The pelvis of a humanoid robot hangs from its waist drive by one horizontal plate. The drive's face meets the plate's top with six M5 threads on a 36 mm circle and three 6 mm pins, 4 mm proud, on a 24.3 mm circle. By angle, each pin stands midway between two threads, and one pin lies straight to the left of the axis.

From that axis, the pelvis's side sheets stand 112 mm to left and right, with M4 screws 40 mm ahead, level and 40 mm behind, and 4 mm dowels 20 ahead and 30 behind. A front sheet lies 55 mm ahead, with M4 screws in the middle and 90 mm to each side. All these sit 6 mm below the top. Cables behind the axis swing with the trunk through ±70° at 59 to 77 mm radius. Two 8 mm trunk pins, 49 mm out and 13° either side of straight back, reach 5 mm below the plate's top and must be stopped at 74° each way. The plate carries 100 N m of pitch and 60 N m of turning torque. Thirty a year.

Cables and pins need the rear half, so the front half must do the work. I leave the plate whole from its front edge almost to the axis, 53.5 mm deep, and open two bays and a middle cut-out behind. Arms 16 mm wide remain at the sides for the rear screws and dowels.

The pitch moment twists the front strip toward both sides: 3.5 × 50,000 / (53.5 × 12²) = 23 MPa. At holes and corners I estimate 60 MPa, and a tilt of 0.4°, both to be tested. Stiffness sets the 12 mm: at 8 mm the tilt would be (12/8)³ = 3.4 times as large. The edge screws and dowels sit in the middle of that thickness.

The bays' front edge lies 1.5 mm ahead of the axis. A pin turned 74° lands on it, so the plate is its own end stop. Round the drive, a hub is left that the pins pass with almost 4 mm to spare.

Milling from 6061 suits the pockets and the edge holes.

The model, in FreeCAD:

```python
"""Waist plate. The origin lies midway between the hips: the waist's axis stands at y = 45, and the plate's top at z = 340. +x is the left, -y the front."""

import math
import FreeCAD as App
import Part
from FreeCAD import Vector

WAIST_Y, WAIST_ABOVE_HIP = 45, 340
LEAD = 0.5
PITCH = {2.5: 0.45, 3: 0.5, 4: 0.7, 5: 0.8, 6: 1, 8: 1.25}
CLEARANCE = {2.5: 2.9, 3: 3.4, 4: 4.5, 5: 5.5, 6: 6.6, 8: 9}
FRAME_DOWEL, FRAME_DOWEL_LENGTH, FRAME_DOWEL_PROUD = 4, 10, 3  # they square the plates of pelvis and trunk

YAW_OUTPUT_CIRCLE = 36
YAW_TOOTH = 0.45  # module of the planetary gears
SUN_TEETH, LEG_RING_TEETH = 12, 96
DRIVE_PIN = 6
CAGE_HALF = 112
CAGE_FRONT = -10
CAGE_BACK = 100
WAIST_PLATE, WAIST_BAY = 12, (36, 96, 43.5)  # the plate is whole from its front to the axis; behind that the cables swing in two bays: x from, x to, front edge
CAGE_ROW = WAIST_ABOVE_HIP - WAIST_PLATE / 2
CAGE_SIDE_SCREWS = [(y, CAGE_ROW) for y in (5, 45, 85)]
CAGE_FRONT_SCREWS = [(x, CAGE_ROW) for x in (-90, 0, 90)]
CAGE_DOWELS = [(y, CAGE_ROW) for y in (25, 75)]
X, Y, Z = Vector(1, 0, 0), Vector(0, 1, 0), Vector(0, 0, 1)


def polar(r, angle):
    return r * math.cos(math.radians(angle)), r * math.sin(math.radians(angle))


def bolt_circle(d, count, start=0):
    return [polar(d / 2, start + k * 360 / count) for k in range(count)]


def drill(shape, points, way, d, depth, mouth=0):
    """Holes from each point along way, with a 90 degree mouth of that diameter."""
    shape = shape.cut([Part.makeCylinder(d / 2, depth, p, way) for p in points])
    if mouth:
        shape = shape.cut([Part.makeCone(mouth / 2, d / 2, (mouth - d) / 2, p, way) for p in points])
    return shape


def seat(shape, points, way, d, depth):
    return drill(shape, points, way, d, depth, d + 2 * LEAD)


def tap(shape, points, way, m, depth):
    shape = drill(shape, points, way, m, depth)
    return drill(shape, points, way, round(m - PITCH[m], 1), depth + 3 * PITCH[m])


def clear(shape, points, way, m, depth):
    return drill(shape, points, way, CLEARANCE[m], depth)


def planet_circle():
    return (LEG_RING_TEETH + SUN_TEETH) * YAW_TOOTH / 2


def cut_output(shape):
    """The holes by which the plate sits on the yaw module's output: six screws and three drive pins."""
    bottom = WAIST_ABOVE_HIP - WAIST_PLATE
    screws = [Vector(x, WAIST_Y + y, bottom) for x, y in bolt_circle(YAW_OUTPUT_CIRCLE, 6, 30)]
    pins = [Vector(x, WAIST_Y + y, WAIST_ABOVE_HIP) for x, y in bolt_circle(planet_circle(), 3)]
    shape = clear(shape, screws, Z, 5, WAIST_PLATE)
    return seat(shape, pins, -Z, DRIVE_PIN, WAIST_PLATE)


def dowel_holes(shape, points, way):
    return drill(shape, points, way, FRAME_DOWEL, FRAME_DOWEL_LENGTH - FRAME_DOWEL_PROUD + LEAD, FRAME_DOWEL + 0.6)


def cage_edge_holes(shape):
    for side in (-1, 1):
        inward = Vector(-side, 0, 0)
        shape = tap(shape, [Vector(side * CAGE_HALF, y, z) for y, z in CAGE_SIDE_SCREWS], inward, 4, 9)
        shape = dowel_holes(shape, [Vector(side * CAGE_HALF, y, z) for y, z in CAGE_DOWELS], inward)
    return tap(shape, [Vector(x, CAGE_FRONT, z) for x, z in CAGE_FRONT_SCREWS], Y, 4, 9)


inside, outside, edge = WAIST_BAY
bottom = WAIST_ABOVE_HIP - WAIST_PLATE
plate = Part.makeBox(2 * CAGE_HALF, CAGE_BACK - CAGE_FRONT, WAIST_PLATE, Vector(-CAGE_HALF, CAGE_FRONT, bottom))
plate = cut_output(plate)

for x in (-outside, inside):
    bay = Part.makeBox(outside - inside, CAGE_BACK + 20 - edge, WAIST_PLATE, Vector(x, edge, bottom))
    bay = bay.makeFillet(10, [e for e in bay.Edges if e.BoundBox.ZLength > 1])
    plate = plate.cut(bay)

corners = [(-40, CAGE_BACK + 1), (-40, WAIST_Y + 16), (-20, WAIST_Y + 36), (20, WAIST_Y + 36), (40, WAIST_Y + 16), (40, CAGE_BACK + 1)]
outline = Part.makePolygon([Vector(x, y, bottom) for x, y in corners + corners[:1]])
plate = plate.cut(Part.Face(outline).extrude(Z * WAIST_PLATE))

plate = cage_edge_holes(plate)

result = plate.removeSplitter()
Part.show(result)
```
